Design the upright body of a painting robot's pedestal, which joins a foot plate with a 540 mm bore to a steel ring 538 mm above it; the ring is 580 mm outside and 500 mm inside, and sixteen M10 screws on a 279 mm radius stand 1 mm out of its underside. The body carries an overturning moment of 10 kN m from any direction, and a twist of 6.7 kN m when the robot runs into its end stop. With angles counted from the robot's forward axis, a cable box closes against its outside at 27° and 153°, and a 41 mm cable bundle, guided by hand, crosses from that box at 90°, about 286 mm above the foot plate; 100 are needed a year, for a booth with solvent mist.

A round body resists a moment equally from every side. I roll it from 5 mm S235 plate, weld the seam and paint it. The outside is 580 mm, flush with the ring. The inside radius is then 285 mm, which clears the M10 screws, whose threads reach out to 284 mm, by 1 mm.

The cable window is laser cut before rolling. It spans 65° to 115° and runs from 170 to 400 mm above the foot, so it is about 250 mm wide and leaves room for a hand beside the bundle. Left as the laser cuts them, its edges would be sharp where that hand meets them, so they are broken by 0.4 mm on both faces before the plate is rolled. Closed rings of 170 mm below and 138 mm above keep the shell round where it is welded.

The window makes the weakest section, with a modulus of about 846,000 mm³. There 10 kN m gives 12 MPa. The twist adds 6,700,000 / (2 × 260,000 × 5) = 2.6 MPa of shear in the closed rings. At the window the shell is open, and carries the twist because the rings keep it from warping. With half the window's height as the lever, a warping constant of 2.45 × 10¹³ mm⁶ and a sectorial coordinate of 159,000 mm² at the window's edges, the lengthwise stress there is 6,700,000 × 115 × 159,000 / (2.45 × 10¹³) = 5 MPa, which makes 17 MPa with the moment's; the shear beside the window reaches about 5 MPa. The square corners raise that locally, but the margin to S235's yield is large.

The model, in OpenSCAD:

```openscad
// Pedestal shell.

$fn = 360;

FRAME_BOX = [100, 60, 4, 8];
RISER_BOX = [40, 40, 3, 6];
DECK = [890, 1250, 4];
FOOT_Z = FRAME_BOX[1] + RISER_BOX[1] + DECK[2];
FOOT = [620, 876, 20];
PEDESTAL_D = 580;
PEDESTAL_WALL = 5;
PEDESTAL_TOP = 680;
TOP_RING = 18;
SHELL_Z = FOOT_Z + FOOT[2];
SHELL_HIGH = PEDESTAL_TOP - TOP_RING - SHELL_Z;
WINDOW = [65, 115, 170, 400];
EDGE_BREAK = 0.4;  // on the window's edges, which a hand meets
eps = 0.01;

start = WINDOW[0];
end = WINDOW[1];
low = WINDOW[2];
high = WINDOW[3];
inside = PEDESTAL_D / 2 - PEDESTAL_WALL;
outside = PEDESTAL_D / 2;
// Radii, and how much wider the window is there on every side: it flares at both faces of the wall, which breaks its edges
flare = [
    [inside - 9, EDGE_BREAK + 9],
    [inside + EDGE_BREAK, 0],
    [outside - EDGE_BREAK, 0],
    [outside + 9, EDGE_BREAK + 9]
];

module sleeve(bore, outside, low, high) {
    translate([0, 0, low])
        difference() {
            cylinder(d = outside, h = high - low);
            translate([0, 0, -eps])
                cylinder(d = bore, h = high - low + 2 * eps);
        }
}

module window() {
    difference() {
        rotate([0, 0, start - 1])
            rotate_extrude(angle = end - start + 2)
                polygon(concat(
                    [for (p = flare) [p[0], low - p[1]]],
                    [for (k = [len(flare) - 1 : -1 : 0]) [flare[k][0], high + flare[k][1]]]
                ));
        for (side = [[start, -1], [end, 1]])
            rotate([0, 0, side[0]])
                linear_extrude(height = SHELL_HIGH)
                    polygon([for (p = flare) [p[0], side[1] * p[1]]]);
    }
}

difference() {
    sleeve(PEDESTAL_D - 2 * PEDESTAL_WALL, PEDESTAL_D, 0, SHELL_HIGH);
    window();
}
```
